The lower half of the case for a quadcopter's video transmitter. Datum: middle of the underside, x across, y aft, z up, in mm.

- Heat sink on top: underside at z = 8, 26.6 × 36, with M1.6 threads at (±10.8, ±15.5) for screws from below.
- Module: board 1 thick, 22.5 wide, with a 12.9 wide tongue at each end, 31.9 long in all. M1.6 screws at (±8, 9). Its amplifier sits aft and gives off most of 7.5 W. Thermal paste lies between the board's aft end and the tray, and on the rim between tray and heat sink.
- Supply plug, 6 wide, leaves at the front; a coax plug, 3.2 across, at the rear.
- Three buttons, 2.4 wide, on the +x side at y = −6.3, 2.5 and 11.3, each with a lamp 3.9 ahead of it.
- The case lies on foam in a room 27 × 36.4.
- 20,000 a year.

Heat decides the inside. Aft of y = 5 the tray is solid up to the board, and the amplifier's end is screwed down on that boss, so its heat goes straight into the metal. Ahead of it the tray is hollowed to a 1.2 mm floor, and a ledge at z = 4 carries the outer 0.75 mm of the board.

A380 die casting gives boss, ledge and thin floor in one shot. The die asks for draft, 1.7° outside and 5° inside, with 0.5 mm fillets at the foot of the walls.

The pocket follows the board's tongues, which leaves solid corners for the case screws. Their heads sink 3.2 mm into the underside, so the tray lies flat on its foam.

The openings are cut after casting: a 6.6 mm notch for the supply plug, 4.2 mm for the coax, three of 2.6 mm for the buttons, and 1 mm holes for the lamps.

The model, in CadQuery:

```python
"""Transmitter tray."""

import math
import cadquery as cq

CORNERS = [(-1, -1), (1, -1), (1, 1), (-1, 1)]  # front right, front left, rear left, rear right
VTX_W = 26.6
VTX_L = 36
VTX_R = 1.5
TRAY_H = 8
VTX_SCREW = (10.8, 15.5)
VTX_SCREW_HOLE = 1.8
VTX_BORE = 3.3
VTX_BORE_DEPTH = 3.2
TRAY_POCKET = [(7.3, 16.8, 1.6), (7.3, 12.8, 1), (12.1, 12.8, 1.6)]
TRAY_LEDGE, TRAY_SHELF, TRAY_FLOOR, RADIO_T = 1.6, 4, 1.2, 1
TRAY_DRAFT, TRAY_FILLET = (1.7, 5), 0.5  # outside and inside, for the die
TRAY_BOSS_Y, RADIO_SCREW = 5, (8, 9)  # aft of this the tray is solid, and the amplifier's end of the board is screwed down on it
BUTTONS, BUTTON_W, LAMP_OFFSET, LAMP_D, LAMP_Z = [-6.3, 2.5, 11.3], 2.6, -3.9, 1, 6
PLUG_NOTCH, COAX_NOTCH = 6.6, 4.2


def outline(corners):
    """A wire round square corners (x, y, radius)."""
    points, runs = [cq.Vector(x, y, 0) for x, y, _ in corners], []
    for k, p in enumerate(points):
        r = corners[k][2]
        a = (points[k - 1] - p).normalized()
        b = (points[(k + 1) % len(points)] - p).normalized()
        runs.append((p + a * r, p + (a + b) * (r * (1 - math.sqrt(0.5))), p + b * r))
    edges = []
    for (start, middle, end), following in zip(runs, runs[1:] + runs[:1]):
        edges.append(cq.Edge.makeThreePointArc(start, middle, end))
        edges.append(cq.Edge.makeLine(end, following[0]))
    return cq.Wire.assembleEdges(edges)


def flipped(corners, sx=1, sy=1):
    """The corners mirrored, in an order that runs on round the outline."""
    return [(sx * c[0], sy * c[1], *c[2:]) for c in corners][:: sx * sy]


def both_sides(half):
    """The corners of an outline that is symmetric about the y axis."""
    return half + flipped(half, sx=-1)


def pair(point):
    return [(side * point[0], point[1]) for side in (-1, 1)]


def four(point):
    return [(sx * point[0], sy * point[1]) for sx, sy in CORNERS]


def tray_pocket():
    quarter = TRAY_POCKET[::-1]
    return outline(both_sides(flipped(quarter, sy=-1) + quarter))


def tray_well():
    """Room under the board's front end."""
    quarter = [(x - TRAY_LEDGE, y - TRAY_LEDGE, r) for x, y, r in TRAY_POCKET]
    return outline(both_sides(flipped(quarter[::-1], sy=-1) + [(quarter[-1][0], TRAY_BOSS_Y, quarter[-1][2])]))


def drafted(wire, top, bottom, draft):
    """A solid with the wire as its top edge, narrowing downwards."""
    inset = (top - bottom) * math.tan(math.radians(draft))
    lower = wire.offset2D(-inset, "intersection")[0]
    return cq.Solid.makeLoft(
        [wire.moved(cq.Location(cq.Vector(0, 0, top))), lower.moved(cq.Location(cq.Vector(0, 0, bottom)))],
        True,
    )


def edges_at(z):
    """Selects the edges that lie flat at height z."""
    return cq.selectors.BoxSelector((-VTX_W, -VTX_L, z - 0.1), (VTX_W, VTX_L, z + 0.1), boundingbox=True)


def tray_casting():
    outside, inside = TRAY_DRAFT
    block = outline([(x, y, VTX_R) for x, y in four((VTX_W / 2, VTX_L / 2))])
    return (
        cq.Workplane(obj=drafted(block, TRAY_H, 0, outside))
        .cut(drafted(tray_pocket(), TRAY_H, TRAY_SHELF, inside))
        .edges(edges_at(TRAY_SHELF))
        .fillet(TRAY_FILLET)
        .cut(drafted(tray_well(), TRAY_SHELF, TRAY_FLOOR, inside))
        .edges(edges_at(TRAY_FLOOR))
        .fillet(TRAY_FILLET)
    )


tray = tray_casting()
tray = tray.cut(cq.Workplane("XY").pushPoints(pair(RADIO_SCREW)).circle(0.8).extrude(TRAY_SHELF))
for way, width in ((-1, PLUG_NOTCH), (1, COAX_NOTCH)):
    tray = tray.cut(
        cq.Workplane("XY", origin=(0, way * VTX_L / 2, TRAY_SHELF)).rect(width, 4).extrude(TRAY_H)
    )
tray = tray.cut(
    cq.Workplane("XY", origin=(VTX_W / 2, 0, TRAY_SHELF + RADIO_T))
    .pushPoints([(0, y) for y in BUTTONS])
    .rect(4, BUTTON_W)
    .extrude(TRAY_H)
)
tray = tray.cut(
    cq.Workplane("YZ", origin=(VTX_W / 2, 0, 0))
    .pushPoints([(y + LAMP_OFFSET, LAMP_Z) for y in BUTTONS])
    .circle(LAMP_D / 2)
    .extrude(-2)
)
tray = tray.cut(cq.Workplane("XY").pushPoints(four(VTX_SCREW)).circle(VTX_SCREW_HOLE / 2).extrude(TRAY_H))
tray = tray.cut(cq.Workplane("XY").pushPoints(four(VTX_SCREW)).circle(VTX_BORE / 2).extrude(VTX_BORE_DEPTH))

result = tray
```
